Between a stack of disc springs and the castle nut that loads it, something must carry the force across: the last spring bears with its outer edge, Ø16, but the nut is only 12.7 mm across flats. Both sit on a shaft with a 5/16-24 thread, 7.94 mm outside. The force is 450 to 640 N, constant for years.

From the spring's edge, the shaft's split-pin hole lies at 5.6 mm at the lowest setting and 6.0 mm at the highest. The nut is 4.8 mm high, with slots 2.4 deep for a 1.6 mm pin. As the nut is tightened, the piece moves into the mouth of a Ø21.4 recess in a drum that can turn round it. 1,500 a year.

A flat ring does this, laser cut from 420 stainless and hardened so that the spring's edge doesn't dig in.

Thickness follows from the split pin. With 2 mm, the nut's slots reach from 4.4 to 6.8 mm, which just takes the 1.6 mm pin at both ends of the setting range.

It is strong enough at that: the nut supports it at Ø12.7 and the spring loads it at Ø16, so 640 N acts on a lever of 1.65 mm, and the ring's bending stress is about 6 × 640 × 1.65 / (2π × 4.1 × 2² × ln 2.52) = 67 MPa.

The outside is Ø20.7, which covers the spring's edge and leaves 0.35 mm all round in the recess. The bore is Ø8.2, to pass the thread freely.

CAD program (CadQuery, mm):

```python
"""Spring collar."""

import cadquery as cq

DISC_BORE = 8.2
COLLAR_D, COLLAR_T = 20.7, 2

outside = COLLAR_D
bore = DISC_BORE
length = COLLAR_T

result = cq.Workplane("XY").circle(outside / 2).circle(bore / 2).extrude(length)
```
